Front wall of a running robot's torso frame, ten a year. y is across from the middle, z up from the hip axis.

Cross plates behind it, with M5 screws and 12 × 5 mm tenons, whose lower edges lie at the given z:
- z = 207: screws y = 0, ±45; tenons ±22
- z = 360: screws ±72; tenon 0
- z = 606: screws ±58, ±112; tenon 0
- shoulders: screws y = ±140, z = 670 and 710; tenons upright, from y = ±135 to ±140, centred on z = 690

Upright webs with 14 × 2.5 mm tabs, inner faces at y = ±35 (z = 260, 335), -110 (400, 470, 575), 110 (495, 575), ±57 (645, 715).

Carried in front:
- crash hoops, M6: y = ±50, z = 625, 735
- power board, M3: (±62, 415), (0, 417), (±27, 480), (±24, 515)
- contactor, M4: (±26, 300); resistor, M4: (±20, 660)
- shell, M4 screws from the front: (±40, 232)

Battery rail behind, M4: (±60, 385).

In a fall the hoops push back with 1.6 kN, 0.4 kN a foot.

Nearly everything here is a hole or a slot in one plane, so the plate is laser-cut from 3 mm 6061-T6 sheet. Tenons and tabs locate the frame while it is screwed together; their slots have 0.2 mm of play in all.

The outline follows the parts behind it, from 120 mm wide at the waist to 294 mm at the shoulders. The centre of each hoop foot lies only 7 mm beside an upright web, so the 0.4 kN of a fall goes into the web's edge and hardly bends the sheet.

Windows with 8 mm corners take out weight. They stop where something is fixed: metal remains round the screws of the power board and the rail, and behind the resistor. All web slots are cut on both sides, which keeps the plate symmetrical.

The shell's two M4 threads are tapped straight into the sheet. At 3 mm they have about four turns, enough for a cover.

The model, in build123d:

```python
"""Front frame plate."""

import math
from build123d import *

SHOULDER_Z = 690
METRIC = {3: (0.5, 3.4, 6, 5.5, 2.5), 4: (0.7, 4.5, 8, 7, 3), 5: (0.8, 5.5, 10, 8.5, 4), 6: (1, 6.6, 11, 10, 5), 8: (1.25, 9, 15, 13, 6), 10: (1.5, 11, 18, 16, 8)}
MOUNT_T = 10
OUTPUT_Z = 14
OUTPUT_PILOT = 2
PELVIS_Z = (118, 200)
WAIST_MOUNT = PELVIS_Z[1] - MOUNT_T
FRAME_T = 3
PLATE_T = 10
TENON = (12, 5)
TAB_W = 14
TAB_PLAY = 0.2
WAIST_Z = WAIST_MOUNT + OUTPUT_Z - OUTPUT_PILOT
SHELF_Z, DECK_Z, WAIST_HALF, SHELF_HALF, DECK_HALF = 360, 606, 60, 88, 128
FRAME_ROWS = [(WAIST_Z + PLATE_T / 2, (-45, 0, 45), (-22, 22)), (SHELF_Z, (-72, 72), (0,)), (DECK_Z, (-112, -58, 58, 112), (0,))]
WEBS = {"Waist web": (35, (214, 353), (260, 335)), "Dock web": (110, (380, 432, 472, 598), (400, 470, 575)),
        "Hatch web": (110, (477, 598), (495, 575)), "Hoop web": (57, (613, 742), (645, 715))}
WEB_T = 2.5
SHOULDER_PLATE_Y = 145
SHOULDER_PLATE_T = 10
SHOULDER_SCREWS = (-20, 20)
RAIL_Z = {1: 385, -1: 404}
RAIL_SCREWS = (-60, 60)
UNITS = {"Computer": ((104, 90, 34), 430, [(y, z) for y in (-43, 43) for z in (-36, 36)]),
         "Converter": ((74, 56, 26), 308, [(-30, 0), (30, 0)]),
         "Inertial unit": ((40, 26, 14), 246, [(-15, 0), (15, 0)]),
         "Radio receiver": ((48, 30, 12), 672, [(-18, 0), (18, 0)]),
         "Contactor": ((66, 44, 36), 300, [(-26, 0), (26, 0)]),
         "Brake resistor": ((66, 48, 24), 660, [(-20, 0), (20, 0)])}
POWER_Z = 455
POWER_HOLES = [(s * x, y) for s in (-1, 1) for x, y in ((62, -40), (27, 25), (24, 60))] + [(0, -38)]
SHELL_FEET = [(-40, 232), (40, 232)]
HOOP_Y = 50
HOOP_Z = (625, 735)
ADD = Mode.ADD
CUT = Mode.SUBTRACT
SKETCH_PLANES = {"X": (Plane.YZ, 1), "Y": (Plane.XZ, -1), "Z": (Plane.XY, 1)}


def discs(diameter, places=((0, 0),)):
    with BuildSketch() as sketch:
        with Locations(*places):
            Circle(diameter / 2)
    return sketch.sketch


def rect(u0, u1, v0, v1, radius=0):
    with BuildSketch() as sketch:
        with Locations(((u0 + u1) / 2, (v0 + v1) / 2)):
            RectangleRounded(abs(u1 - u0), abs(v1 - v0), radius) if radius else Rectangle(abs(u1 - u0), abs(v1 - v0))
    return sketch.sketch


def polygon(*corners):
    turning = sum(a[0] * b[1] - a[1] * b[0] for a, b in zip(corners, corners[1:] + corners[:1]))
    with BuildSketch() as sketch:
        Polygon(*(corners if turning > 0 else corners[::-1]), align=None)
    return sketch.sketch


def filleted(sketch, radius, hollow):
    """The sketch with its sharp corners rounded: the hollow ones, or else the proud ones."""
    faces = []
    for face in sketch.faces():
        corners = []
        for corner in face.vertices():
            at = Vector(corner)
            ways = [edge % 0 if (edge @ 0 - at).length < 1e-4 else -(edge % 1) for edge in face.edges() if min((edge @ t - at).length for t in (0, 1)) < 1e-4]
            if len(ways) == 2 and (ways[0] + ways[1]).length > 0.02 and face.is_inside(at + (ways[0] + ways[1]).normalized() * 0.2) != hollow:
                corners.append(corner)
        faces.append(face.fillet_2d(radius, corners))
    return Sketch(faces)


def softened(sketch, radius):
    return filleted(sketch, radius, hollow=False)


def prism(sketch, axis, start, end, mode=ADD):
    """Extrudes a sketch between two coordinates along an axis."""
    plane, way = SKETCH_PLANES[axis]
    return extrude(plane.offset(way * start) * sketch, amount=abs(end - start), dir=plane.z_dir * math.copysign(1, way * (end - start)), mode=mode)


def holes(diameter, places, axis, start, end):
    prism(discs(diameter, places), axis, start, end, CUT)


def moved(places, about):
    return [(u + about[0], v + about[1]) for u, v in places]


FRAME_SCREWS = [(y, z) for z, row, _ in FRAME_ROWS for y in row] + [(way * (SHOULDER_PLATE_Y - SHOULDER_PLATE_T / 2), SHOULDER_Z + z) for way in (-1, 1) for z in SHOULDER_SCREWS]
HOOP_ENDS = [(way * HOOP_Y, z) for way in (-1, 1) for z in HOOP_Z]


def mortise(y0, y1, z0, z1):
    """A pair of slots in a frame plate, or one on its middle."""
    for way in (-1, 1) if y0 > 0 else (1,):
        prism(rect(way * (y0 - TAB_PLAY / 2), way * (y1 + TAB_PLAY / 2), z0 - TAB_PLAY / 2, z1 + TAB_PLAY / 2), "Z", 0, FRAME_T, CUT)


def frame_plate(rail_z, windows):
    """The sheet with its windows, its slots and the holes for frame, rail and shell; x and y of the sheet are y and z of the torso. A window (y0, y1, z0, z1) beside the middle has a twin."""
    half = [(WAIST_HALF, WAIST_Z), (WAIST_HALF + 4, 280), (SHELF_HALF, SHELF_Z - 10), (DECK_HALF - 9, SHELF_Z + 26), (DECK_HALF - 7, DECK_Z - 10), (SHOULDER_PLATE_Y + 2, SHOULDER_Z - 35),
            (SHOULDER_PLATE_Y + 2, SHOULDER_Z + 32), (HOOP_Y + 15, 745)]
    prism(softened(polygon(*half, *[(-y, z) for y, z in half[::-1]]), 5), "Z", 0, FRAME_T)
    for y0, y1, z0, z1 in windows:
        for way in (-1, 1) if y0 > 0 else (1,):
            prism(rect(way * y0, way * y1, z0, z1, 8), "Z", 0, FRAME_T, CUT)
    for z, _, row in FRAME_ROWS:
        mortise(row[-1] - TENON[0] / 2, row[-1] + TENON[0] / 2, z + PLATE_T / 2 - TENON[1], z + PLATE_T / 2)
    inner = SHOULDER_PLATE_Y - SHOULDER_PLATE_T
    mortise(inner, inner + TENON[1], SHOULDER_Z - TENON[0] / 2, SHOULDER_Z + TENON[0] / 2)
    for y, z in sorted({(y, z) for y, _, tabs in WEBS.values() for z in tabs}):
        mortise(y, y + WEB_T, z - TAB_W / 2, z + TAB_W / 2)
    holes(METRIC[5][1], FRAME_SCREWS, "Z", 0, FRAME_T)
    holes(METRIC[4][1], [(y, rail_z) for y in RAIL_SCREWS], "Z", 0, FRAME_T)
    holes(4, SHELL_FEET, "Z", 0, FRAME_T)


def unit_holes(name):
    return moved(UNITS[name][2], (0, UNITS[name][1]))


with BuildPart() as plate:
    frame_plate(RAIL_Z[1], [(-26, 26, 226, 284), (-50, 50, 374, 408), (-52, 52, 426, 472), (70, 100, 398, 512), (6, 100, 524, 592), (-36, 36, 690, 732), (68, 124, 620, 712)])
    holes(METRIC[6][1], HOOP_ENDS, "Z", 0, FRAME_T)
    holes(METRIC[4][1], unit_holes("Contactor") + unit_holes("Brake resistor"), "Z", 0, FRAME_T)
    holes(METRIC[3][1], moved(POWER_HOLES, (0, POWER_Z)), "Z", 0, FRAME_T)

result = plate.part
```
